A rubber bellows seals the moving cutter of a robotic mower, and its top flange must be pressed evenly against the chassis from below. The flange is 2 mm thick and 95 mm across. Six screw bosses of 5.8 mm, for 2.9 mm screws, stand round it on a 102 mm circle and reach 1.55 mm down from the face on which the flange lies. The bellows is already in place when this part goes on, and its folds are 89 mm across; the round recess about it all is 109.4 mm wide. Wet clippings reach the spot. One serves each of 30,000 mowers a year.

The rubber needs an even squeeze all round, not six points, so a stiff ring bridges the screws. It stops on the bosses at 1.55 mm, which squeezes the 2 mm flange by 22 % however hard the screws are driven.

The bore is 89.6 mm, just enough to pass over the 89 mm folds. That leaves a band 2.7 mm wide bearing on the flange's edge. The outside is 108.4 mm, 0.5 mm clear of the recess, and leaves about 1.5 mm of metal outside each 3.3 mm hole.

Stainless 304, 1.5 mm thick, stays flat over the 51 mm between screws and does not rust under wet grass. A flat ring with round holes is stamped: the holes and the bore are pierced, then the ring is blanked. That leaves the bore's burr on one face and the rim's on the other, and the bore's could cut the rubber flange. So the rings are tumbled until no burr is left; both faces are then alike, and it fits either way up.

CAD program (CadQuery, mm):

```python
"""Boot clamp."""

import cadquery as cq

SMALL_CLEAR = 3.3
CLAMP_RING = (108.4, 89.6, 1.5)
CLAMP_PCD = 102
CLAMP_SCREWS = 6

d, bore, thickness = CLAMP_RING

result = (
    cq.Workplane("XY")
    .circle(d / 2)
    .circle(bore / 2)
    .extrude(thickness)
    .cut(
        cq.Workplane("XY")
        .polarArray(CLAMP_PCD / 2, 0, 360, CLAMP_SCREWS)
        .circle(SMALL_CLEAR / 2)
        .extrude(thickness)
    )
)
```
